A shelf is needed above the upper battery of a tracked quadcopter, to carry a microphone mast, a video transmitter and its antenna. It is clamped between M3 posts at (±30, ±20) from the datum, with the tail at +x. The mast, on a 13 mm foot, stands on an M4 press-in stud at (26, 0); in a roll-over it takes 45 N sideways, 74 mm up. The transmitter, 24 × 30 × 10 mm and giving off 3 W, lies at x = 45, and two ties pull it down toward a plate below the battery; the 30 mm wide battery ends 2 mm under the shelf and must not be squeezed. An SMA antenna socket, 1/4-36, goes at (82, 0). A rocker switch of 15 × 12 mm sits at (0, -21) and must be reachable from the side, and a supply filter of 15 × 12 mm at (17, -12). Make five a year for damp, dusty air.

Heat and the mast point the same way: 2 mm aluminium 6061-T6. It spreads the transmitter's 3 W, and it is stiff enough to take the pull of the ties so that the battery doesn't.

In a roll-over the mast puts 45 N × 74 mm = 3.3 N·m into the sheet. The posts, 60 mm apart, answer with 55 N, which makes 2.7 N·m at the edge of the mast's foot. Over a section 30 × 2 mm that is about 137 MPa, against a yield of some 240.

The body is 30 mm wide, with 10 mm wide lobes out to the posts, a 20 mm tongue to the antenna, and an apron that brings the switch to the edge. The outline is laser-cut. Only the stud's hole is drilled and reamed in a jig, since the stud is pressed in. Then the sheet is anodised black.

The model, in CadQuery:

```python
"""Shelf. Carries the mast, spreads the transmitter's heat, and takes the pull of its ties 2 above the pack."""

import cadquery as cq

M3_CLEAR = 3.2
TOP_T = 2
MID_PILLAR = (30, 20)
GROUND_PACK = (115, 30, 13)
SHELF_END, SHELF_LOBE_D, SHELF_TONGUE_W, SHELF_TIP = 60, 10, 20, 89
SWITCH_AT, SWITCH = (0, -21), (15, 12, 10)
ANTENNA_X = 82
SMA_HOLE = 6.5
MAST_X = 26
MAST_STUD_D = 4
QUADRANTS = [(-1, -1), (1, -1), (-1, 1), (1, 1)]  # front left, rear left, front right, rear right


def four(x, y):
    return [(sx * x, sy * y) for sx, sy in QUADRANTS]


plate = cq.Workplane(origin=((SHELF_END - MID_PILLAR[0]) / 2, 0, 0)).box(
    SHELF_END + MID_PILLAR[0], GROUND_PACK[1], TOP_T, centered=(True, True, False)
)
lobes = (
    cq.Workplane()
    .pushPoints([(-MID_PILLAR[0], 0), (MID_PILLAR[0], 0)])
    .slot2D(2 * MID_PILLAR[1] + SHELF_LOBE_D, SHELF_LOBE_D, 90)
    .extrude(TOP_T)
)
tongue = (
    cq.Workplane(origin=(SHELF_END, 0, 0))
    .box(2 * (SHELF_TIP - SHELF_END), SHELF_TONGUE_W, TOP_T, centered=(True, True, False))
    .edges("|Z")
    .fillet(6)
)
# apron that brings the switch out to the edge
apron = (
    cq.Workplane(origin=(SWITCH_AT[0], SWITCH_AT[1] - SWITCH[1] / 2, 0))
    .box(SWITCH[0] - 2, GROUND_PACK[1], TOP_T, centered=(True, False, False))
    .edges("|Z")
    .fillet(2)
)

shelf = (
    plate.union(lobes)
    .union(tongue)
    .union(apron)
    .edges("|Z")
    .filter(
        lambda e: abs(abs(e.Center().y) - GROUND_PACK[1] / 2) < 0.01
        or abs(e.Center().x - SHELF_END) < 0.01
    )
    .fillet(2)
)

result = (
    shelf.faces(">Z")
    .workplane(origin=(0, 0, 0))
    .pushPoints(four(*MID_PILLAR))
    .hole(M3_CLEAR)
    .pushPoints([(MAST_X, 0)])
    .hole(MAST_STUD_D)
    .pushPoints([(ANTENNA_X, 0)])
    .hole(SMA_HOLE)
)
```
